Four of these legs hold up a small stand on a robot's deck, where the arm parks a tool of up to 10.5 kg. Each leg stands between two flat aluminium plates, 10 mm thick, whose facing sides must be 60 mm apart. At both ends one M5 × 20 countersunk screw comes through the plate on the leg's axis. While it docks a tool, the arm may push the stand sideways with about 100 N. The axes lie 75 × 85 mm apart, and the space between the legs stays open for the tool's stem. Dry indoor use; 240 pieces a year.

The leg is a 60 mm length of 15 mm square 6061 bar, sawn and tapped M5 at both ends. The screw reaches 10 mm into it, and the thread is 16 deep, so it never bottoms.

Strength hardly matters. A sideways push of 100 N gives each leg 25 N, and with both ends held that is 25 × 30 = 750 N mm. On a 15 mm square it makes about 1.3 MPa. The width comes from the thread instead: it leaves 5 mm of metal on each side of an M5 and a broad foot that keeps the stand square.

What does matter is that all four are equally long, so they are sawn against one stop. Tumbling takes off the burrs.

The model, in FreeCAD:

```python
"""Stand leg."""

import FreeCAD as App
import Part
from FreeCAD import Vector

STAND_T = 10
STAND_H = 80
STAND_LEG = 15

length = STAND_H - 2 * STAND_T
hole_d = 5
hole_depth = 16

leg = Part.makeBox(STAND_LEG, STAND_LEG, length, Vector(-STAND_LEG / 2, -STAND_LEG / 2, 0))
bottom_hole = Part.makeCylinder(hole_d / 2, hole_depth)
top_hole = Part.makeCylinder(hole_d / 2, hole_depth, Vector(0, 0, length - hole_depth))
leg = leg.cut([bottom_hole, top_hole])

result = leg
Part.show(result)
```
